Design the curved wall of a hand-moved door that shields an operator from turning stacks. About the door's axis, with bearings from the front toward the right and heights from the floor, its outside radius is 512 mm; it welds to end ribs 16 mm beyond the radial lines at -100° and 0°, and to a roof whose underside is at 1244, while its lower edge must hide behind a fixed band that ends at 470 and clear the deck at 367. It holds two panes in rubber strip, 296 × 510 mm over the strip with 90 mm corners, centred at -79.5° and -24.5°, height 940, the strip covering 7 mm of the edge, and a snap-in pull needing 42 × 116 mm at -52°, height 1134; another door passes outside at radius 521, people may lean on it with 300 N, and 40 are needed a year.

I cut the skin flat on the laser, openings included, and roll it afterwards; at 40 a year that needs no tool. DC01 at 2 mm rolls easily and suits a glazing strip's groove. The curve, the roof and the ribs give the stiffness, which is to be tested with the 300 N.

The arc runs from -101.8° to 1.8°, up to the ribs' inner faces. The lower edge is at 435, which overlaps the band by 35 mm and leaves 68 mm over the deck.

Each window opening is 282 × 496 mm with 83 mm corners, 7 mm inside the strip's outline all round. The large corners let the strip follow the edge without mitres. About 208 mm of steel remain between the windows, where the pull sits, and 58 mm at the narrower end.

The model, in CadQuery:

```python
"""Left door skin."""

import math
import cadquery as cq

SIDES = (-1, 1)


def polar(radius, bearing):
    return radius * math.sin(math.radians(bearing)), -radius * math.cos(math.radians(bearing))


DOOR_T, DOOR_Z = 2, 435
INNER_R = 512
INNER_TOP = 1246
DOOR_BEARING = 100  # of the trailing edge, to the left of the front
EDGE = 16
WINDOW_W, WINDOW_H, WINDOW_CORNER, WINDOW_Z = 296, 510, 90, 940
INNER_PULL = -52
INNER_SPREAD = 27.5
INNER_WINDOWS = [INNER_PULL + s * INNER_SPREAD for s in SIDES]
PULL_Z = 1134
PULL_CUT = (42, 116)


def ring_sector(inner, outer, first, last):
    """Part of a ring about the origin, between two bearings."""
    middle = (first + last) / 2
    return (
        cq.Workplane("XY", origin=(0, 0, DOOR_Z))
        .moveTo(*polar(inner, first))
        .threePointArc(polar(inner, middle), polar(inner, last))
        .lineTo(*polar(outer, last))
        .threePointArc(polar(outer, middle), polar(outer, first))
        .close()
    )


def window_outline(radius, inset, reach):
    u, v, corner = WINDOW_W / 2 - WINDOW_CORNER, WINDOW_H / 2 - WINDOW_CORNER, WINDOW_CORNER - inset
    outline = cq.Workplane("XZ", origin=(0, -reach, 0))
    for k, (sx, sz) in enumerate(((1, 1), (-1, 1), (-1, -1), (1, -1))):
        turns = [math.radians(90 * k + 7.5 * step) for step in range(13)]
        points = [
            (
                reach * math.tan((sx * u + corner * math.cos(a)) / (radius - DOOR_T / 2)),
                WINDOW_Z + sz * v + corner * math.sin(a),
            )
            for a in turns
        ]
        outline = outline.lineTo(*points[0]) if k else outline.moveTo(*points[0])
        outline = outline.spline(points[1:], includeCurrent=True)
    return outline.close().val()


def window_wedge(radius, inset):
    """Closes in on the door's axis; on the door's skin, laid flat, it marks the window's outline, inset."""
    outlines = [window_outline(radius, inset, reach) for reach in (radius - 45, radius + 15)]
    return cq.Workplane(obj=cq.Solid.makeLoft(outlines, True))


SKIN_INSET = 7


def skin_ends(radius, first, last):
    """The bearings at which a skin meets the inner faces of its ribs, each given as (bearing, offset)."""
    return first[0] - math.degrees(math.asin(first[1] / radius)), last[0] + math.degrees(math.asin(last[1] / radius))


INNER_RIBS = ((-DOOR_BEARING, EDGE), (0, EDGE))

skin = ring_sector(INNER_R - DOOR_T, INNER_R, *skin_ends(INNER_R, *INNER_RIBS)).extrude(INNER_TOP - DOOR_T - DOOR_Z)

wedge = window_wedge(INNER_R, SKIN_INSET)
for bearing in INNER_WINDOWS:
    skin = skin.cut(wedge.rotate((0, 0, 0), (0, 0, 1), bearing))

pull = (
    cq.Workplane("XZ", origin=(0, 5 - INNER_R, PULL_Z))
    .rect(*PULL_CUT)
    .extrude(6)
    .rotate((0, 0, 0), (0, 0, 1), INNER_PULL)
)

result = skin.cut(pull)
```
